Every syringe must end up in the same place and at the same height, without measuring. That is this part's job, on the vertical slide of a slurry dispenser. 100 a year.

Heights are from the nozzle's tip; depth is from the slide's front face.
- The slide's face is 56 mm wide and runs from height 4 to 74. It has M3 threads at x ±15, heights 16 and 55.
- The syringe's axis is at x 0, 20 mm in front of that face.
- The syringe, a 30 cc moulding: a 10.5 mm collar from height 11 to 23, a cone from 23 to 28, then a 25.4 mm barrel up to its flange at 127.

Nozzles vary by a millimetre or so in length, and the height must be adjustable for that. The load is 20 N downward. Users change syringes often, reach in from the left, and wipe up with solvent.

The cone is the one surface that can set both centre and height. A reamed eye, 10.7 mm in bore with a chamfered mouth at height 23.4, lets the collar in with 0.2 mm of play and carries the cone. The 20 N rests there, so the clamp needn't hold height.

Above, from 62 to 72, a ring with a 25.5 mm bore steadies the barrel. It is slit behind the barrel, and a second cut frees its left half from the back plate. An M3 screw from the left draws it shut.

Both bores are cut in line from above in one set-up, so eye and ring share an axis. That and the solvent point to a one-piece milled aluminium part, tumbled and anodised.

The back plate is 5 mm thick and 44 mm wide. Its four screw slots give 3 mm of height adjustment for the nozzle's length.

CAD program (CadQuery, mm):

```python
"""Syringe holder. The eye gives every 30 cc barrel the same place and height; a screw from the left draws the slit ring shut all round it.
x runs across, y up and z forward from the slide's face; the nozzle's tip lies at y = -87."""

import cadquery as cq

SIDES = (-1, 1)
PITCH = {3: 0.5, 4: 0.7, 5: 0.8, 6: 1, 8: 1.25}
CORE = {3: 2.5, 4: 3.3, 5: 4.2, 6: 5, 8: 6.8}
CLEAR = {3: 3.4, 4: 4.5, 5: 5.5, 6: 6.6, 8: 9}
LEAD_IN = 0.5
GAP = 0.2
X_HEIGHT = 305
TIP_Z = 218
BOSS_OUT = 36
FRONT_T = 14
HOLDER_HALF, HOLDER_T, HOLDER_TOP, HOLDER_BOTTOM, RING_HALF, RING_T, RING_OUT = 22, 5, -15, -76, 16.7, 10, 86
HOLDER_SCREWS, HOLDER_TRIM = [(s * 15, h) for s in SIDES for h in (-32, -71)], 3
SLIT_X, SLIT_W, PINCH_AT = -6, 2, (HOLDER_TOP - RING_T / 2, 3.5)
SYRINGE_OUT = 70
BARREL_D = 25.4
NOZZLE_L = 11
BARREL_PLAY = 0.1
COLLAR_D, COLLAR_L, CONE_L = 10.5, 12, 5
EYE_D, EYE_BORE, EYE_BOTTOM = 14.5, COLLAR_D + GAP, -73
EYE_TOP = round(TIP_Z + NOZZLE_L + COLLAR_L + CONE_L * (EYE_BORE + 2 * LEAD_IN - COLLAR_D) / (BARREL_D - COLLAR_D) - X_HEIGHT, 2)
BARREL_OUT = SYRINGE_OUT - BOSS_OUT - FRONT_T  # from the holder's back


def seat(body, y, d, depth):
    """A bore with its lead-in."""
    top = cq.Workplane("ZX", origin=(0, y, BARREL_OUT))
    return body.copyWorkplane(top).pushPoints([(0, 0)]).cskHole(d, d + 2 * LEAD_IN, 90, depth)


def tapped(body, point, m, depth):
    """A blind thread, drilled three pitches deeper."""
    mouth = cq.Workplane("YZ", origin=point)
    thread = mouth.circle(m / 2).extrude(depth)
    core = mouth.circle(CORE[m] / 2).extrude(depth + 3 * PITCH[m])
    return body.cut(thread).cut(core)


HOLDER_OUTLINE = [(-HOLDER_HALF, HOLDER_BOTTOM), (HOLDER_HALF, HOLDER_BOTTOM), (HOLDER_HALF, HOLDER_TOP), (-RING_HALF, HOLDER_TOP),
                  (-RING_HALF, HOLDER_TOP - RING_T - SLIT_W), (-HOLDER_HALF, HOLDER_TOP - RING_T - SLIT_W)]

under, fixed = HOLDER_TOP - RING_T, SLIT_X + SLIT_W / 2

plate = cq.Workplane("XY").polyline(HOLDER_OUTLINE).close().extrude(HOLDER_T)
ring = (
    cq.Workplane("XY", origin=(0, HOLDER_TOP - RING_T / 2, 0))
    .rect(2 * RING_HALF, RING_T)
    .extrude(RING_OUT - BOSS_OUT - FRONT_T)
)
eye = (
    cq.Workplane("XZ", origin=(0, EYE_TOP, 0))
    .moveTo(-EYE_D / 2, 0)
    .lineTo(EYE_D / 2, 0)
    .lineTo(EYE_D / 2, BARREL_OUT)
    .threePointArc((0, BARREL_OUT + EYE_D / 2), (-EYE_D / 2, BARREL_OUT))
    .close()
    .extrude(EYE_TOP - EYE_BOTTOM)
)
holder = plate.union(ring).union(eye)

holder = seat(holder, HOLDER_TOP, BARREL_D + BARREL_PLAY, RING_T)
holder = seat(holder, EYE_TOP, EYE_BORE, EYE_TOP - EYE_BOTTOM)

slit = (
    cq.Workplane("XY", origin=(SLIT_X, HOLDER_TOP - RING_T / 2, 0))
    .rect(SLIT_W, RING_T)
    .extrude(BARREL_OUT)
)
relief = (
    cq.Workplane("XY", origin=(-HOLDER_HALF, under - SLIT_W, 0))
    .box(fixed + HOLDER_HALF, SLIT_W, HOLDER_T, centered=False)
)
holder = holder.cut(slit).cut(relief)

pinch = (
    cq.Workplane("YZ", origin=(-RING_HALF, *PINCH_AT))
    .circle(CLEAR[3] / 2)
    .extrude(RING_HALF + SLIT_X)
)
holder = tapped(holder.cut(pinch), (fixed, *PINCH_AT), 3, 9.5)

slots = (
    cq.Workplane("XY")
    .pushPoints(HOLDER_SCREWS)
    .slot2D(HOLDER_TRIM + CLEAR[3], CLEAR[3], 90)
    .extrude(HOLDER_T)
)
holder = holder.cut(slots)

result = holder
```
